Design the output shaft of a welding robot's wrist. It turns the torch, and the torch cable passes through it.

Positions are along its axis from the wrist centre. The torch mounts at 100: 50 mm spigot, 2.5 long, six M4 on an 83 mm circle, and a 4 mm dowel on 41.5 mm radius between two of them.

Two bearings, 55 × 72 × 9, stand at 54 to 63 and 72.5 to 81.5, with a spacer between. A ring gear clamps their inner rings from behind, through a shim of 0.5 mm, give or take 0.3, that sets its mesh. It has a 55 mm bore from 49.7 to 53.5, an inner shoulder at 49.7, and six M3 screws on 47.5.

A 60 mm lip seal runs on the shaft at 85 to 89, in a plate that ends at 91. Inside, a fixed guide tube of 38 mm ends at 71. A 38 × 48 × 4 seal in the shaft, at 64 to 68, runs on it.

Peak torque is 44 N m, payload 6 kg. A 5 mm key sets zero at 43.5 radius, opposite the dowel. 300 a year.

The seal inside the bore leaves only 3.5 mm of wall under the front bearing, so I choose 42CrMo4 and not aluminium. Bearing seats, seal track and bore are turned in one chucking, so they run true to each other. The shaft is blackened.

From behind, it is 55 mm for gear and bearings, steps to 60 at 81.5 as a stop for the inner rings, and ends in a flange 94 mm across and 8 thick. The flange starts at 92, 1 mm clear of the plate.

The shaft's rear end is at 50.5, 0.8 short of the gear's shoulder. The M3 screws therefore always pull the gear onto the bearings. The torque passes through the clamped rings to the step. At 3 kN a screw, and 0.1 for greased faces, they hold 0.1 × 6 × 3 × 28.7 = 52 N m by friction, against 44.

The bore is 40 mm at the rear, which leaves 7.5 mm of wall for the M3 threads, and 48 from the inner seal forward. The spigot's recess is 3 mm deep. The key's slot goes right through the flange.

CAD program (FreeCAD, mm):

```python
"""Hollow shaft."""

import math
import FreeCAD as App
import Part
from FreeCAD import Vector

FLANGE = 100
LEAD = 0.5
COARSE = {3: 0.5, 4: 0.7, 5: 0.8, 6: 1, 8: 1.25, 10: 1.5, 12: 1.75}
ZERO_KEY = 5


def polar(r, angle):
    return r * math.cos(math.radians(angle)), r * math.sin(math.radians(angle))


def circle(d, count, start=0.0):
    return tuple(polar(d / 2, start + 360 * k / count) for k in range(count))


def zero_slot(r, angle, depth):
    """The slot for the key, from the radius r outward."""
    slot = Part.makeBox(9, ZERO_KEY, depth + 1, Vector(r, -ZERO_KEY / 2, FLANGE - depth))
    upright = [e for e in slot.Edges if e.BoundBox.ZLength > depth]
    return slot.makeFillet(2, upright).rotated(Vector(0, 0, 0), Vector(0, 0, 1), angle)


SMALL_OUTPUT = (55, 29.5)
MITRE_BOLTS = circle(47.5, 6)
THIN_BEARING = (55, 72, 9)  # 71811: bore, outside, width
FORK_MID = 11
BELT_FLOOR = 69
WRIST_END = 84
TOOL_D, TOOL_T = 94, 8
WRIST_BORE = 40
SHIM_T = 0.5
PLATE_SPIGOT = WRIST_END - 2
SHAFT_END = FORK_MID + BELT_FLOOR - SMALL_OUTPUT[1]  # the shaft's rear end, from the wrist's centre
SHAFT_SEAL, BORE_SEAL, BORE_SEAL_X = (60, 68, 4), (38, 48, 4), 64
TOOL_BOLTS, TOOL_DOWEL, TOOL_DOWEL_DEPTH, TOOL_PILOT = circle(83, 6), polar(41.5, 90), 6.5, (50, 3)
TWIST_ZERO = (TOOL_D / 2 - 3.5, 270)  # radius and angle of the key's slots


def turned(profile):
    """A solid of revolution about z. profile: (diameter, height)."""
    points = [Vector(d / 2, 0, z) for d, z in profile]
    face = Part.Face(Part.makePolygon(points + points[:1]))
    return face.revolve(Vector(0, 0, 0), Vector(0, 0, 1), 360)


def chamfered(profile, size=LEAD):
    """A turned profile with every outside corner broken."""
    points = [Vector(d / 2, z, 0) for d, z in profile]
    sense = sum(a.cross(b).z for a, b in zip(points, points[1:] + points[:1]))
    out = []
    for k, p in enumerate(points):
        a, b = (p - points[k - 1]).normalize(), (points[(k + 1) % len(points)] - p).normalize()
        out += [p - a * size, p + b * size] if p.x and a.cross(b).z * math.copysign(1, sense) > 0.99 else [p]
    return [(2 * p.x, p.y) for p in out]


SHAFT_STEP = PLATE_SPIGOT - SHIM_T
HOLLOW_SHAFT = chamfered([(WRIST_BORE, SHAFT_END), (THIN_BEARING[0], SHAFT_END), (THIN_BEARING[0], SHAFT_STEP), (SHAFT_SEAL[0], SHAFT_STEP), (SHAFT_SEAL[0], FLANGE - TOOL_T),
                          (TOOL_D, FLANGE - TOOL_T), (TOOL_D, FLANGE), (TOOL_PILOT[0], FLANGE), (TOOL_PILOT[0], FLANGE - TOOL_PILOT[1]), (BORE_SEAL[1], FLANGE - TOOL_PILOT[1]),
                          (BORE_SEAL[1], BORE_SEAL_X), (WRIST_BORE, BORE_SEAL_X)], 0.4)

# Zero slot
cuts = [zero_slot(*TWIST_ZERO, TOOL_T + 0.5)]

# Tool holes, M4 through the flange
for x, y in TOOL_BOLTS:
    cuts.append(Part.makeCylinder(4 / 2, TOOL_T + 2, Vector(x, y, FLANGE - TOOL_T - 1)))

# Tool dowel, reamed to depth, with its drill out through the flange
x, y = TOOL_DOWEL
drill = 4 - 0.2
cuts.append(turned([(0, FLANGE - TOOL_T - 1), (drill, FLANGE - TOOL_T - 1), (drill, FLANGE - TOOL_DOWEL_DEPTH), (4, FLANGE - TOOL_DOWEL_DEPTH),
                    (4, FLANGE + 1), (0, FLANGE + 1)]).translated(Vector(x, y, 0)))

# Gear holes, M3 tapped 8 deep from the rear end
core = 3 - COARSE[3]
shoulder = 8 + 3 * COARSE[3]
gear_hole = turned([(0, -1), (3, -1), (3, 8), (core, 8), (core, shoulder), (0, shoulder + 0.3 * core)])
for x, y in MITRE_BOLTS:
    cuts.append(gear_hole.translated(Vector(x, y, SHAFT_END)))

result = turned(HOLLOW_SHAFT).cut(cuts).removeSplitter()
Part.show(result)
```
